Close the open side of the arm's shoulder housing, and carry a 0.5 kg radio box with a 370 mm antenna outside. Datum: shoulder axis, x forward, y up.

- Housing face: 72 mm radius about the datum, with 13 mm bosses at radius 70, at 45.4°, 96.9° and 148.3°. A hollow of 32 mm radius about (−102, 32) leads to a box with its back at x −120, y −1 to −90; its foot runs forward to x 57.
- Its M4 threads: radius 67 at −6°, 45.4°, 96.9°, 148.3° and 302.6°; also (−112, −10), (−112, −84), (−25, −82).
- Radio box: M5 screws at (−81, −46), (−99, −70), reaching 6 mm in.
- Inside, a motor drive at (−68, −36), (−68, −16) and a network switch at (24, −30), (44, −30): M3 screws, reaching 5 mm in.

Splashproof; five a year.

The screws from both sides decide the thickness. In 6.35 mm plate the radio's M5 screws have 6 mm of thread and end inside the metal, clear of the electronics. The M3 screws from within use 5 mm and do not come through. So no nuts are needed, and the drive and the switch come off together with the lid.

The plate is 6061-T6, laser cut to the housing's outline, bosses included, so the gasket is covered right to its edge. Eight 4.5 mm holes take the cover screws. The two M5 and four M3 threads are made in a jig.

The radio box weighs only 5 N, but its antenna can be knocked. Plate of this thickness spreads such a knock to the cover screws nearby. All six threads go right through, so their screws need threadlocker to keep water out.

The model, in CadQuery:

```python
"""Shoulder lid."""

import math
import cadquery as cq

CLEAR = {3: 3.4, 4: 4.5, 5: 5.5, 6: 6.6, 8: 9}
THICK = 6.35
SHOULDER_UP = 90
SHOULDER_R = 72
SHOULDER_BACK = -128
RADIO_AT = (-99, -60)


def polar(r, angle, at=(0, 0)):
    return at[0] + r * math.cos(math.radians(angle)), at[1] + r * math.sin(math.radians(angle))


def ring(d, count, start=0, at=(0, 0)):
    """Points on a bolt circle."""
    return [polar(d / 2, start + 360 * k / count, at) for k in range(count)]


def wrap(*circles):
    """A taut band, anticlockwise round circles (x, y, radius); a negative radius is a hollow."""
    normals = []
    for a, b in zip(circles, circles[1:] + circles[:1]):
        normals.append(math.degrees(math.atan2(b[1] - a[1], b[0] - a[0]) - math.acos((a[2] - b[2]) / math.dist(a[:2], b[:2]))))
    band = cq.Workplane("XY")
    for k, (x, y, r) in enumerate(circles):
        sweep = (normals[k] - normals[k - 1]) % 360 - (360 if r < 0 else 0)
        start, middle, end = [polar(r, normals[k - 1] + sweep * t, (x, y)) for t in (0, 0.5, 1)]
        band = band.lineTo(*start) if k else band.moveTo(*start)
        band = band.threePointArc(middle, end)
    return band.close()


def lobed(body, points, d, r):
    """The plate with a screw boss at each point, blended in with the cutter's radius r."""
    bosses = cq.Workplane("XY").pushPoints(points).circle(d / 2).extrude(THICK)

    def on_boss(edge):
        c = edge.Center()
        return any(abs(math.dist((c.x, c.y), p) - d / 2) < 1e-4 for p in points)

    return body.union(bosses).edges("|Z").filter(on_boss).fillet(r)


def holes(body, points, d):
    return body.faces(">Z").workplane(origin=(0, 0, 0)).pushPoints(points).hole(d)


RING_SCREWS = ring(134, 7, -6)
RIBS = ring(140, 7, -6)[:4]
SHOULDER_LID_SCREWS = RING_SCREWS[:4] + [RING_SCREWS[6], (-112, -10), (-112, -84), (-25, -82)]
SERVO_SCREWS = [(-16, -10), (-16, 10)]
SERVO_AT = (-52, -26)
SWITCH_AT = (34, -14)  # on the shoulder's lid
RADIO_SCREWS = [(-18, 14), (0, -10)]


def shifted(points, x=0, y=0):
    return [(p[0] + x, p[1] + y) for p in points]


SWITCH_SCREWS = shifted([(y, x) for x, y in SERVO_SCREWS], *SWITCH_AT)


def make_shoulder_lid():
    back = SHOULDER_BACK + 8
    lid = wrap(
        (0, 0, SHOULDER_R),
        (-102, 32, -32),
        (back + 3, -4, 3),
        (back + 3, 3 - SHOULDER_UP, 3),
        (52, 5 - SHOULDER_UP, 5),
    ).extrude(THICK)
    lid = lobed(lid, RIBS[1:], 13, 6.5)
    lid = holes(lid, SHOULDER_LID_SCREWS, CLEAR[4])
    lid = holes(lid, shifted(SERVO_SCREWS, *SERVO_AT) + SWITCH_SCREWS, 3)
    lid = holes(lid, [(RADIO_AT[0] - x, RADIO_AT[1] + y) for x, y in RADIO_SCREWS], 5)
    return lid


result = make_shoulder_lid()
```
